Each of a drone's four motors needs a carrier between its base and four 5.5 mm hexagon columns with M3 threads, which stand below on a 35 mm circle; one aircraft is built a year. From the motor's axis, the 28 mm base has M3 threads at (±9.5, 0) and (0, ±8), the columns lie on the same two axes, and a 7 mm shaft clip turns just below the base, on a shaft that reaches 3 mm down. The motor pulls up with 10.5 N, turns with 0.18 N m and draws cooling air through windows 8 to 11.6 mm from its axis, midway between the screws.

All the holes lie on two crossed axes, so the plate is a cross: two limbs 8 mm wide with round ends, and open air between them where the windows are. It is flat, so it is laser-cut from 2 mm aluminium sheet, then tumbled and anodised.

Thrust bends each limb between its column and its motor screw. At the 3.4 mm hole that is 2.6 N x 9.5 mm / 3.1 mm³ = 8 N/mm², very little for this alloy.

The 15 mm hub stays inside the windows. Its 8.5 mm bore clears the turning clip by 0.75 mm and still leaves 2 mm of metal to the nearest motor hole. The corners between limbs and hub have 1.5 mm radii. On the 35 mm circle, 5.6 mm screw heads stand 0.7 mm clear of the motor's side, so the plate can be screwed down with the motor already on it.

CAD program (CadQuery, mm):

```python
"""Cross plate."""

import math
import cadquery as cq

M3_CLEAR = 3.4
PLATE_T, PLATE_PCD, PLATE_LIMB_W, PLATE_HUB_D, PLATE_ROOT_R, PLATE_BORE = 2, 35, 8, 15, 1.5, 8.5
MOTOR_HOLES = [(9.5, 0), (0, 8), (-9.5, 0), (0, -8)]  # standard 16 x 19 M3 motor pattern


def polar(radius, angle):
    return radius * math.cos(math.radians(angle)), radius * math.sin(math.radians(angle))


SPACER_HOLES = [polar(PLATE_PCD / 2, 90 * k) for k in range(4)]


def make_cross_plate():
    plate = cq.Workplane("XY").circle(PLATE_HUB_D / 2).extrude(PLATE_T)
    for angle in (0, 90):
        limb = cq.Workplane("XY").slot2D(PLATE_PCD + PLATE_LIMB_W, PLATE_LIMB_W, angle).extrude(PLATE_T)
        plate = plate.union(limb)
    return (
        plate.edges("|Z")
        .filter(lambda e: abs(math.hypot(e.Center().x, e.Center().y) - PLATE_HUB_D / 2) < 0.01)
        .fillet(PLATE_ROOT_R)
        .faces(">Z")
        .workplane(origin=(0, 0, 0))
        .hole(PLATE_BORE)
        .pushPoints(MOTOR_HOLES + SPACER_HOLES)
        .hole(M3_CLEAR)
    )


result = make_cross_plate()
```
